At the back of a corner cabinet two uprights tie shelf, floor and top together and anchor the anti-tip straps. Design the left one; 10,000 a year.

Datum: foot of the inner edge on the front face; x outward, y back, z up.

- Shelf and floor: their rear edges touch y = 0, centred at z = 520 and 89, with pilots for 4 x 40 screws at x = 16.
- Top: underside at z = 762, with a 6 mm dowel hole at x = 36, y = 9, and a bolt hanging down at x = 16, y = 8, for a 15 mm cam centred at z = 728.
- Corner back: a sheet at 45 degrees on the plane x + y = 59.
- Large back: 3 mm sheet on the rear face, as far out as x = 38.
- Strap: a 4 x 20 screw from behind at x = 16, z = 680, with 5.5 mm of its length outside the column. It may pull with 110 N.

The cam must be reached from the front. Nothing may project inward past x = 0, where cables run.

Two backs meet on this column, one square to it and one at 45 degrees, so I put both faces into a single section. It is a pine board 18 mm thick and 57 mm wide at the front. The outer edge is bevelled on the corner back's plane, with a 2 mm flat in place of a sharp edge. That leaves 41 mm of flat rear face, enough for the large back's edge at 38 mm.

The board is planed with its bevel, sawn to 762 mm, and bored in a jig. The router sinks the cam seat 12.5 mm into the front face, which leaves 5.5 mm behind it.

The deck screws pass through 18 mm and keep 22 mm for the shelf and floor. Their heads are countersunk at the rear, so the large back lies flat over them. The strap's screw gets 14.5 mm of wood for its 110 N. I would confirm that grip with a pull test.

The part in OpenSCAD (millimetres):

```openscad
// Left column, on the brief's datum, except that x runs inward: the column lies at negative x.

$fn = 96;

WIDTH = 800;
HEIGHT = 778;
BOARD = 16;  // top, sides, shelf and floor are edge-glued from staves, and drawn as one board each
STRIP_T = 18;
OVERHANG = 20;
SHELF_Z = 528;  // upper faces
FLOOR_Z = 97;
COLUMN_X = 185;  // inner edge of a rear column
REAR = 324;  // rear edge of the shelf, and its 45 degree corners
SHELF_CLIP = 120;
LAND = 2;  // flat left on the sharp edge of a bevel
BACK_T = 3;
BODY_H = HEIGHT - BOARD;
OUTER_X = WIDTH / 2 - OVERHANG;
INNER_X = OUTER_X - BOARD;
DIAGONAL = INNER_X + REAR - SHELF_CLIP;  // |x| + y along the clipped corners
LARGE_WASHER_T = 1;  // thickness
STRAP_T = 1.5;
STRAP_Z = 680;  // level with an opening in the large back, through which the wall screws are reached
CAM_D = 15;
CAM_AXIS = 8;
CAM_DEPTH = 12.5;
CAM_BOLT_L = 34;
CAM_BOLT_HOLE = 8;
DOWEL_D = 6;
DOWEL_L = 30;
DOWEL_FACE = 10;  // length in the face of a board
DOWEL_ROOM = 1;
CARCASS_SCREW = [4, 40];
STRAP_SCREW = [4, 20];
PILOT = [[3, 2], [3.5, 2.3], [4, 2.6]];
PILOT_ROOM = 0.5;
COLUMN_FIXING_X = COLUMN_X + 16;
COLUMN_DOWEL_X = COLUMN_X + 36;

width = DIAGONAL - REAR - COLUMN_X;
fixing_x = COLUMN_X - COLUMN_FIXING_X;
dowel_x = COLUMN_X - COLUMN_DOWEL_X;
screw_d = CARCASS_SCREW[0];
strap_grip = BACK_T + STRAP_T + LARGE_WASHER_T;
eps = 0.01;

// Holes run down from z = 0
module hole(d, depth) {
    translate([0, 0, -depth])
        cylinder(h = depth + eps, d = d);
}

module csk_hole(d, csk_d, depth) {
    hole(d, depth);
    // 90 degree countersink
    translate([0, 0, -csk_d / 2])
        cylinder(h = csk_d / 2 + eps, r1 = 0, r2 = csk_d / 2 + eps);
}

module top(x, y) {
    translate([x, y, BODY_H]) children();
}

module front(x, z) {
    translate([x, 0, z]) rotate([90, 0, 0]) children();
}

module back(x, z) {
    translate([x, STRIP_T, z]) rotate([-90, 0, 0]) children();
}

module column() {
    difference() {
        // The outer edge is bevelled to take the corner back
        linear_extrude(height = BODY_H)
            polygon([
                [0, 0],
                [-(width - LAND), 0],
                [-(width - LAND), LAND],
                [-(width - STRIP_T), STRIP_T],
                [0, STRIP_T]
            ]);

        // Dowel and cam bolt, up into the top
        top(dowel_x, STRIP_T / 2)
            hole(DOWEL_D, DOWEL_L - DOWEL_FACE + DOWEL_ROOM);
        top(fixing_x, CAM_AXIS)
            hole(CAM_BOLT_HOLE, CAM_BOLT_L - CAM_BOLT_HOLE / 2);

        // Cam
        front(fixing_x, BODY_H - CAM_BOLT_L)
            hole(CAM_D, CAM_DEPTH);

        // Screws into the shelf and floor, and the pilot for the wall strap
        for (z = [SHELF_Z, FLOOR_Z])
            back(fixing_x, z - BOARD / 2)
                csk_hole(screw_d + 0.5, 2 * screw_d, STRIP_T + eps);
        back(fixing_x, STRAP_Z)
            hole(lookup(STRAP_SCREW[0], PILOT), STRAP_SCREW[1] - strap_grip + PILOT_ROOM);
    }
}

column();
```
